The canopy of a small folding quadcopter covers its electronics and closes the hinges of the rear arms. Measure from the floor, z = 0, and the centreline, nose toward −y. The body below ends at z = 48 from the tail to y = 20, then rises straight to 57.5 at y = −70.

Hinge posts at (±25, 33.2) have sockets 3.84 across with floors at z = 46.5; the arm hubs round them end at 47.8 and need 0.2 of play. Each arm can bend its post with 400 N·mm. Beside each hub a pawl that holds the arm turns on a peg at (±20.7, 41), and its spring runs inward from (±17.3, 35.9) to (±10.7, 38.3). The pawl ends at z = 47.7 and the spring at 47.5; both lie open upward and must be kept in. Two towers at (±6, −45) end at z = 53. Posts and towers have 1.9 mm holes for 1.7 × 5 screws for plastics from below, which stand 3.8 mm above the sockets' floors and the towers' tops. A switch plunger at (0, 13) ends at z = 44.3 and must be pressed from outside. Upright nose faces, 2.3 thick with their lenses and 13.7 in outer radius about (±17, −59.6), need backing. Trim grilles with 1.45 pegs at (±19.9, 22.6) and (±18, 38.2) sit on top. An oval trim plate, 5 × 7, is glued into each shoulder at (±21.6, −33.8). We build 200,000 a year.

One ABS moulding with 1 mm walls does the covering, the hinge closing and the switch. The mould parts on the seam; the cavity forms the outside with its trim pockets, the core the inside.

A U-shaped slit, 0.8 mm wide, frees a tongue in the spine that serves as the power button. Its post stops 0.5 mm above the plunger, so a light touch doesn't switch, and no separate button has to be fitted.

Over each rear hinge a boss with ribs holds the hub down at z = 48. From it a 3.7 mm spigot reaches 1.5 mm down into the post's socket and props its top against the arm's bending. The screw from below pulls the two together. One of the boss's ribs runs on over the pawl's spring, and another rib keeps the pawl on its peg. Two more bosses meet the towers at z = 53.

Four small tabs hang 1.5 mm below the seam and locate the canopy sideways. Ribs with bevelled tips stand behind the nose faces and lead them in. The grille pockets are 1.5 mm deep, with the shell thickened inward behind them.

The part in CadQuery (millimetres):

```python
"""Upper shell."""

import cadquery as cq
from math import hypot, radians, tan

WALL = 1
RIB = 1
DRAFT = 1
PLAY = 0.1  # on each side
END_PLAY = 0.2
TAIL_SEAM = (20, 48)  # y, z
NOSE_SEAM = (-70, 57.5)
BROW_Y = -61.8
TAIL_Y = 48
SPINE = [(-66, 57.6), (-52, 60.4), (-32, 62.2), (-12, 61), (11, 58.3), (31, 55.9), (54, 53.1)]  # y, z
SPINE_SECTION = [(23.3, -17, 0), (22.5, -6.5, 2.5), (14.8, 0, 1.2)]
WING = [(12, 3, 0), (32.4, 26, 2), (32.4, 37.5, 2), (26.5, 43, 3), (15, TAIL_Y, 3)]
WING_SECTION = [(36, -14, 0), (36, -8, 0), (29, -2.2, 1.5), (13, 0, 0)]
WING_TOP = (13, 30, 55.2)
WING_FALL = (0.14, 0.12)  # outward, rearward
POD = [  # y, inner x, outer x, top
    (-77, 8.4, 29.8, 63.2),
    (-68, 7.7, 30.7, 64.3),
    (-58, 7.2, 30.5, 64.7),
    (-47, 6.5, 29.1, 64.3),
    (-36, 5.5, 26.8, 63),
    (-26, 5, 23.8, 61),
    (-17, 5, 20.5, 58),
]
POD_CENTRE = (17, -59.6)
POD_R = 14
POD_AIM = 18
HOOD_NOSE = [(POD_R + 0.3, 50), (POD_R, 62), (POD_R - 3.5, 66)]  # radius, z
POD_WINDOW = [(-7.8, 51.4, 3.5), (8.6, 50.8, 4.5), (9.4, 57.2, 1), (8.8, 61.3, 3.4), (-3.5, 60.4, 3), (-9.4, 58.8, 1.8)]
FLANK_HOLE, FLANK_HOLE_D = (18, 6.7), 1.2
FACE_RIBS = (-10, 29)  # bearings of the hood's ribs behind a pod's face
OVAL_AT, OVAL_AIM, OVAL_SLOPE = (21.6, -33.8, 59.9), 37, 43
OVAL = (2.6, 3.6, 1.5)  # half width, half length, depth
GRILLE = [(17, 21.6, 1), (19.6, 20, 1.5), (23.4, 23.4, 1.5), (23.4, 34.5, 2), (20.8, 39.3, 2), (15.6, 40.6, 0.8)]
GRILLE_T, GRILLE_PEGS = 1.5, [(19.9, 22.6), (18, 38.2)]
TONGUE_W, TONGUE_Y, TONGUE_SLIT = 21, (8.2, 28.6), 0.8
BUTTON_Y, BUTTON_GAP = 13, 0.5  # the tongue closes this gap before it works the switch
TOWERS = (6, -45)
TOWER_TOP = 53
TABS_Y = (-18, 4)
PILOT = 1.35
BOSS = 4
PEG_HOLE = 1.6
REAR_PIVOT, REAR_OPEN, REAR_FOLD = (25, 33.2, 40), 39, -117
HUB_H = 7.8
SPIGOT_D, SPIGOT_H = 3.7, 1.5  # the shell above enters each post and props its top
PAWL_PEG = (6.6, 5.9)
PAWL_BACK = 8.2
SPRING_L = 7
BOARD_Z = 39
BOARD_T = 1


def both_sides(half):
    return half + [(-x, *rest) for x, *rest in half[::-1]]


def pair(*shapes):
    return [s for shape in shapes for s in (shape, shape.mirror("YZ"))]


def shifted(corners, by, closed=True):
    """The corners of an anticlockwise outline, moved inward."""
    out, n = [], len(corners)
    for i, p in enumerate(corners):
        ways = [(b[0] - a[0], b[1] - a[1]) for a, b in ((corners[i - 1], p), (p, corners[(i + 1) % n]))]
        if not closed:
            ways = [ways[i == 0], ways[i < n - 1]]
        (ax, ay), (bx, bv) = [(x / hypot(x, y), y / hypot(x, y)) for x, y in ways]
        k = by / (1 + ax * bx + ay * bv)
        ease = [max(e - k * (ax * bv - ay * bx), 0.3) if e else 0 for e in p[2:]]
        out.append((p[0] - k * (ay + bv), p[1] + k * (ax + bx), *ease))
    return out


def eased(corners, place):
    """The edges of a closed outline with rounded corners; place puts each (u, v) in space."""
    n, points = len(corners), [cq.Vector(c[0], c[1], 0) for c in corners]

    def toward(i, k):
        way = points[k % n] - points[i]
        return points[i] + way.normalized() * min(corners[i][2], way.Length * (0.48 if corners[k % n][2] else 0.95))

    def at(p):
        return cq.Vector(*place(p.x, p.y))

    edges = []
    for i in range(n):
        if corners[i][2]:
            edges.append(cq.Edge.makeBezier([at(toward(i, i - 1)), at(points[i]), at(toward(i, i + 1))]))
        edges.append(cq.Edge.makeLine(at(toward(i, i + 1)), at(toward((i + 1) % n, i))))
    return edges


def ruled(outlines):
    """A solid that runs straight from each outline to the next; its flat faces are true planes."""
    faces = [cq.Face.makeFromWires(cq.Wire.assembleEdges(outline)) for outline in (outlines[0], outlines[-1])]
    for near, far in zip(outlines, outlines[1:]):
        for a, b in zip(near, far):
            p = [a.startPoint(), a.endPoint(), b.endPoint(), b.startPoint()]
            flat = a.geomType() == "LINE" and abs((p[1] - p[0]).cross(p[3] - p[0]).normalized().dot(p[2] - p[0])) < 1e-8
            if flat:
                faces.append(cq.Face.makeFromWires(cq.Wire.makePolygon(p, close=True)))
            else:
                faces.append(cq.Face.makeRuledSurface(a, b))
    return cq.Solid.makeSolid(cq.Shell.makeShell(faces))


def along_z(u, v, w):
    return u, v, w


def along_y(u, v, w):
    return u, w, v


def tiered(corners, tiers, wall=0, place=along_z):
    """A solid through one outline at several levels, each with its inset. With wall: the room inside it."""
    if wall:
        side = [(-60, tiers[0][0]), *[(-inset, w) for w, inset in tiers], (-60, tiers[-1][0])]
        tiers = [(w, -r) for r, w in shifted(side, wall)[1:-1]]
    return ruled([eased(shifted(corners, inset), lambda u, v: place(u, v, w)) for w, inset in tiers])


def block(x, y, z):
    """A box between pairs of coordinates."""
    return cq.Solid.makeBox(x[1] - x[0], y[1] - y[0], z[1] - z[0], cq.Vector(x[0], y[0], z[0]))


def fin(x, y, tip, root, draft=DRAFT):
    """A rib or block that has the given size at its tip and widens toward its root."""
    corners = [(x[0], y[0], 0), (x[1], y[0], 0), (x[1], y[1], 0), (x[0], y[1], 0)]
    return tiered(corners, [(tip, 0), (root, -(root - tip) * tan(radians(draft)))])


def pin(at, d, tip, root, draft=0.7):
    """A round boss, well or hole that is d across at its tip and widens toward its root."""
    foot, up, h = cq.Vector(at[0], at[1], tip), cq.Vector(0, 0, 1), root - tip
    if draft:
        return cq.Solid.makeCone(d / 2, d / 2 + h * tan(radians(draft)), h, foot, up)
    return cq.Solid.makeCylinder(d / 2, h, foot, up)


def lathed(profile, angle=360):
    """A solid of revolution about z through points (radius, z)."""
    outline = cq.Wire.makePolygon([cq.Vector(r, 0, z) for r, z in profile], close=True)
    return cq.Solid.revolve(outline, [], angle, cq.Vector(0, 0, 0), cq.Vector(0, 0, 1))


def placed(at, aim=0):
    """A place turned about z."""
    return cq.Location(cq.Vector(*at), cq.Vector(0, 0, 1), aim)


def seam(y):
    return TAIL_SEAM[1] + max(TAIL_SEAM[0] - y, 0) * (NOSE_SEAM[1] - TAIL_SEAM[1]) / (TAIL_SEAM[0] - NOSE_SEAM[0])


def under_seam():
    side = [(-130, seam(-130)), (-130, -30), (110, -30), (110, TAIL_SEAM[1]), TAIL_SEAM]
    return cq.Workplane("YZ", origin=(-90, 0, 0)).polyline(side).close().extrude(180)


POD_PLACE = placed((*POD_CENTRE, 0), POD_AIM)
OVAL_PLACE = placed(OVAL_AT, OVAL_AIM)


def pod(wall=0):
    """A nose pod's hood."""
    (rise_a, reach_a), (rise_b, reach_b) = (0.6, 0.3), (0.8, 0.22)
    crown = (32 - 5 * (rise_a + rise_b)) / 20
    sections = []
    for y, inner, outer, top in POD:
        base, a, b = seam(y) - 1.5, inner + wall, outer - wall * 1.05
        h = top - wall - base
        poles = [(a, 0), (a + 0.3, rise_a), (a + (b - a) * reach_a, crown), (b - (b - a) * reach_b, crown), (b - 0.25, rise_b), (b, 0)]
        arch = cq.Edge.makeBezier([cq.Vector(x, y, base + h * k) for x, k in poles])
        sections.append(cq.Wire.assembleEdges([arch, cq.Edge.makeLine(cq.Vector(b, y, base), cq.Vector(a, y, base))]))
    nose = shifted(HOOD_NOSE, wall, closed=False)
    ahead = lathed([*nose, (30, nose[-1][1]), (30, nose[0][1])], 150).moved(placed((*POD_CENTRE, 0), 205))
    return cq.Solid.makeLoft(sections).cut(ahead).clean()


def pod_prism(corners):
    """An outline on the pod's face, drawn along the pod's line of sight."""
    return tiered(corners, [(-POD_R - 1, 0), (-6.5, 0)], place=along_y)


def pod_ring(outer, inner):
    return lathed([(inner, 45), (outer, 45), (outer, 65), (inner, 65)])


def pod_window():
    return pod_prism(POD_WINDOW).intersect(pod_ring(POD_R + 0.6, POD_R - 1.6)).moved(POD_PLACE)


def on_wing(x, y, depth):
    return x, y, WING_TOP[2] - WING_FALL[0] * (x - WING_TOP[0]) - WING_FALL[1] * (y - WING_TOP[1]) + depth


def oval(grow, top, bottom, draft=0):
    """A slanted oval plate on the pod's shoulder, its sides upright."""
    fall = tan(radians(OVAL_SLOPE))
    ellipses = [
        cq.Wire.makeEllipse(
            OVAL[0] + grow - z * draft, OVAL[1] + grow - z * draft, cq.Vector(0, 0, z), cq.Vector(0, 0, 1), cq.Vector(1, 0, 0)
        )
        for z in (-9, 9)
    ]
    side = [(x, z - x * fall) for x, z in ((-6, bottom), (6, bottom), (6, top), (-6, top))]
    slab = cq.Workplane("XZ", origin=(0, 9, 0)).polyline(side).close().extrude(18)
    return cq.Solid.makeLoft(ellipses, True).intersect(slab.val()).moved(OVAL_PLACE)


def upper_skin(wall=0):
    section = shifted(both_sides(SPINE_SECTION), wall)
    spine = cq.Solid.makeLoft([cq.Wire.assembleEdges(eased(section, lambda x, z: (x, y, z + top))) for y, top in SPINE])
    deck = shifted(both_sides(WING_SECTION), wall)
    wings = ruled([eased(deck, lambda x, z: (x, y, z + on_wing(WING_TOP[0], y, 0)[2])) for y in (0, 56)])
    wings = wings.intersect(tiered(both_sides([*WING[:2], (WING[1][0], 60, 0)]), [(44, -0.3), (62, 3)], wall)).clean()
    ends = tiered(both_sides([(41, BROW_Y, 0), (41, 29.5, 0), *WING[3:]]), [(43, 0.3), (64, 1)], wall)
    return spine.fuse(wings).clean().intersect(ends).clean().fuse(*pair(pod(wall)))


HINGE_TOP = REAR_PIVOT[2] + HUB_H + END_PLAY
SPIGOT_END = HINGE_TOP - SPIGOT_H


def spigot():
    r = SPIGOT_D / 2
    profile = [(0, 0), (r - 0.25, 0), (r, 0.25), (r + 0.02, SPIGOT_H + 0.5), (0, SPIGOT_H + 0.5)]
    return lathed(profile).moved(placed((*REAR_PIVOT[:2], SPIGOT_END)))


def pilot(at, mouth, depth, d=PILOT, draft=0.01):
    """A pilot hole with its lead-in."""
    r = d / 2
    profile = [(0, -1), (r + 0.25, -1), (r + 0.25, 0), (r + 0.02, 0.25), (r + 0.02 - draft * depth, depth), (0, depth)]
    return lathed(profile).moved(placed((*at[:2], mouth)))


SWITCH_TOP = BOARD_Z + BOARD_T + 4.3
FACE_R, LENS_T = POD_R - 1.5, 1.1


def face_rib(aim, tip, root):
    """Stands behind a pod's lens; its bevelled tip leads the face in."""
    back = FACE_R - LENS_T - PLAY
    side = [(back - 2.8, tip, 0), (back - 0.7, tip, 0), (back - 0.08, tip + 0.8, 0), (back, root, 0), (back - 3, root, 0)]
    rib = ruled([eased(side, lambda r, z: (r, k * (RIB / 2 + 0.012 * (z - tip)), z)) for k in (-1, 1)])
    return rib.moved(POD_PLACE * placed((0, 0, 0), aim - 90))


def pawl_keepers():
    """The boss over a rear hinge, one rib of which runs on over the spring, and a rib over the pawl's eye."""
    x, y = PAWL_PEG
    # the boss's ribs hold the arm's hub down and tie it to the walls
    ribs = [
        fin((-9, PAWL_BACK + SPRING_L), (-RIB / 2, RIB / 2), HINGE_TOP, 58, 0.6),
        fin((-RIB / 2, RIB / 2), (-4.3, 4.3), HINGE_TOP, 58, 0.6),
    ]
    boss = pin((0, 0), BOSS, HINGE_TOP, 58).fuse(*ribs)
    eye_rib = fin((x - RIB / 2, x + RIB / 2), (-y - 4, -y + 1), HINGE_TOP, 58, 0.6)
    place = placed((*REAR_PIVOT[:2], 0), 180 + REAR_OPEN + REAR_FOLD / 2)
    return [boss.moved(place), eye_rib.moved(place)]


def tongue_slit():
    y, y_root = TONGUE_Y
    outer, inner = [
        tiered(both_sides([(TONGUE_W / 2, y, r), (TONGUE_W / 2, y_root + 9, 0)]), [(50, k), (62, k)])
        for k, r in ((0, 2.9), (TONGUE_SLIT, 3.3))
    ]
    return outer.cut(inner).intersect(block((-20, 20), (0, y_root), (53.5, 61)))


def upper_room():
    room = cq.Workplane(obj=upper_skin(WALL))
    backing = [oval(0.9, 5, -OVAL[2] - 1.4, -0.02), tiered(GRILLE, [(-GRILLE_T - 1, -0.9), (1, -1)], place=on_wing)]
    bosses = [pin(TOWERS, BOSS, TOWER_TOP, 63), *pawl_keepers(), *[face_rib(aim, 58.2, 66) for aim in FACE_RIBS]]
    bosses += [fin((19.5, 24), (y - 0.55, y + 0.55), seam(y) - 0.5, 62) for y in TABS_Y]
    for shape in pair(*backing, *bosses):
        room = room.cut(shape)
    return room.cut(pin((0, BUTTON_Y), 2.4, SWITCH_TOP + BUTTON_GAP, 59))


def upper_reach():
    """What hangs below the seam: the button's post, two bosses, two spigots and four tabs that locate the shell."""
    tabs = [fin((19.6, 21.2), (y - RIB / 2, y + RIB / 2), seam(y) - 1.5, seam(y) + 1, 0) for y in TABS_Y]
    return [pin((0, BUTTON_Y), 2.4, SWITCH_TOP + BUTTON_GAP, 56), *pair(pin(TOWERS, BOSS, TOWER_TOP, 58), spigot(), *tabs)]


def grille_vent():
    return block((19.8, 22.4), (25, 31), (45, 60))


shell = (
    cq.Workplane(obj=upper_skin())
    .union(cq.Workplane().add(pair(oval(0.8, 0, -4, 0.03))))
    .cut(upper_room())
    .cut(under_seam())
    .union(cq.Workplane().add(upper_reach()))
)
pockets = [oval(0, 5, -OVAL[2]), tiered(GRILLE, [(-GRILLE_T, 0), (2, 0)], place=on_wing), pod_window()]
holes = [grille_vent(), pin(FLANK_HOLE, FLANK_HOLE_D, 52, 60, 0), *[pin(at, PEG_HOLE, 48.5, 58, 0) for at in GRILLE_PEGS]]
pilots = [pilot(REAR_PIVOT, SPIGOT_END, 4.8), pilot(TOWERS, TOWER_TOP, 6)]
for shape in [*pair(*pockets, *holes, *pilots), tongue_slit()]:
    shell = shell.cut(shape)

result = shell
```
